A ceramic pressure cell, 38 mm across, needs an evenly warm wall round it, and this sleeve carries heat from a 56 mm block at 100 °C below to a 56 mm lid above. From the sleeve's lower face and axis, the cell's body, without its pins, ends at 23.2 mm, two M3 tie screws run from lid to block at 24 mm radius, at 105 and 285°, and six heater and sensor wires in 3.2 mm sleeving bend in from below at the same radius, at 45°. At most 10 W flows upward and the two ends should stay within 2 K, a foam sleeve with a 55 mm bore is stretched over the outside, and the yearly need is 3,000.

Length follows from the cell: 24.5 mm leaves 1.3 mm above it. The outside matches block and lid at 56 mm, which also stretches the foam by 1 mm so that it grips. A 41 mm bore stands 1.5 mm off the cell.

That leaves a 7.5 mm wall, and it does two jobs. In 6061 aluminium it carries 10 W with a drop of 10 × 0.0245/(167 × 0.00114) = 1.3 K. It also has room for the ties and wires, so nothing runs outside through the foam.

The tie holes are 3.4 mm. The wire duct is 4.5 mm and leaves 1.25 mm of metal toward the bore. Its lower mouth is countersunk to 5.3 mm, because the wires bend there and a sharp edge would chafe their sleeving.

I turn it from tube, which saves boring out a solid core, and drill the three holes in a jig.

The model, in FreeCAD:

```python
"""Oven sleeve."""

import FreeCAD as App
import Part
from FreeCAD import Vector
from math import cos, radians, sin

M3_CLEAR = 3.4
OVEN_D = 56
SLEEVE_BORE = 41
SLEEVE_L = 24.5
WALL_R = 24
TIE_ANGLES = (105, 285)
DUCT_ANGLE, DUCT_D, DUCT_MOUTH = 45, 4.5, 5.3  # the oven's leads rise through the sleeve's wall; it is countersunk where they bend in


def polar(r, angle):
    return Vector(r * cos(radians(angle)), r * sin(radians(angle)), 0)


TIES, DUCT_AT = [polar(WALL_R, a) for a in TIE_ANGLES], polar(WALL_R, DUCT_ANGLE)


def make_ring(outside, bore, height):
    ring = Part.makeCylinder(outside / 2, height)
    return ring.cut(Part.makeCylinder(bore / 2, height))


sleeve = make_ring(OVEN_D, SLEEVE_BORE, SLEEVE_L)
for tie in TIES:
    sleeve = sleeve.cut(Part.makeCylinder(M3_CLEAR / 2, SLEEVE_L, tie))
sleeve = sleeve.cut(Part.makeCylinder(DUCT_D / 2, SLEEVE_L, DUCT_AT))
# a 90 degree countersink is as deep as its radius
sleeve = sleeve.cut(Part.makeCone(DUCT_MOUTH / 2, 0, DUCT_MOUTH / 2, DUCT_AT))

result = sleeve
Part.show(result)
```
